A drone's two landing-leg frames lean outward and would spread on landing. A spray boom ties them together, and this member carries the boom's pull into one pair of legs.

- It spans two 16 mm round legs of aluminium 6061 whose axes lie 128.5 mm either side of its middle. Each leans towards the other by 3 degrees going up. It is joined to them permanently.
- The boom's clamp grips a 14 mm round over 40 mm at the middle. Three M4 screws pass through the member, 15 mm apart; they stand plumb, while the leg frame leans 15 degrees.
- A hard landing pulls the middle level, square to the member, with 180 N.
- It is exposed to spray chemicals and daily rinsing.
- 300 a year.

This is a short beam loaded at its middle, with joints at both ends. A straight 14 mm tube fits the clamp, and 6061 welds to legs of the same alloy. The frame is aged to T6 after welding and then powder-coated.

Taken as freely supported, the bending moment is 180 N × 257 mm / 4 = 11.6 N m. With a 2 mm wall the section modulus is 199 mm³, so the stress is about 60 MPa. The wall also has to stand the clamp's squeeze beside the screw holes.

The three 4.5 mm holes run plumb, turned 15 degrees from the frame's plane. The pull is level, so the holes lie near the neutral axis and cost little strength. Each end is coped to a 16 mm round at the leg's 3 degree angle, so that the wall's inner edge meets the leg all round. At the front and back the saw cut blunts the cope's tips and leaves a groove up to 1.1 mm wide at the outside, which the weld must fill. The tube is sawn 247 mm long before coping.

CAD program (CadQuery, mm):

```python
"""Cross bar."""

from math import cos, radians, sin, tan
import cadquery as cq

CLEARANCE = {3: 3.4, 4: 4.5, 5: 5.5}
LEG_D = 16
LEG_LEAN = 15
LEG_SPLAY = 3
FOOT_D = 19
SKID_Z = FOOT_D / 2
LEG_X = 141
BAR_D, BAR_WALL, BAR_Z = 14, 2, 240
BAR_S = (BAR_Z - SKID_Z) / cos(radians(LEG_LEAN))
BAR_HALF = LEG_X - BAR_S * tan(radians(LEG_SPLAY))
BAR_COPE = 5
CLAMP_SCREW = 15
CLAMP_SCREWS = (-CLAMP_SCREW, 0, CLAMP_SCREW)  # the middle one pins boom and cross bar together, so that the legs can't spread

LEG_UP = (0, cos(radians(LEG_LEAN)), sin(radians(LEG_LEAN)))  # plumb, in the leaning frame


def leg_axis(side):
    """A point on that leg beside the cross bar, and the way up the leg."""
    return (side * BAR_HALF, 0, 0), (-side * sin(radians(LEG_SPLAY)), cos(radians(LEG_SPLAY)), 0)


bar = (
    cq.Workplane("YZ")
    .circle(BAR_D / 2)
    .circle(BAR_D / 2 - BAR_WALL)
    .extrude(BAR_HALF - BAR_COPE, both=True)
)
for side in (-1, 1):
    at, way = leg_axis(side)
    leg = (
        cq.Workplane(cq.Plane(origin=at, xDir=(0, 0, 1), normal=way))
        .circle(LEG_D / 2)
        .extrude(BAR_D, both=True)
    )
    bar = bar.cut(leg)

screws = (
    cq.Workplane(cq.Plane(origin=(0, 0, 0), xDir=(1, 0, 0), normal=LEG_UP))
    .pushPoints([(x, 0) for x in CLAMP_SCREWS])
    .circle(CLEARANCE[4] / 2)
    .extrude(BAR_D, both=True)
)
bar = bar.cut(screws)

result = bar
```
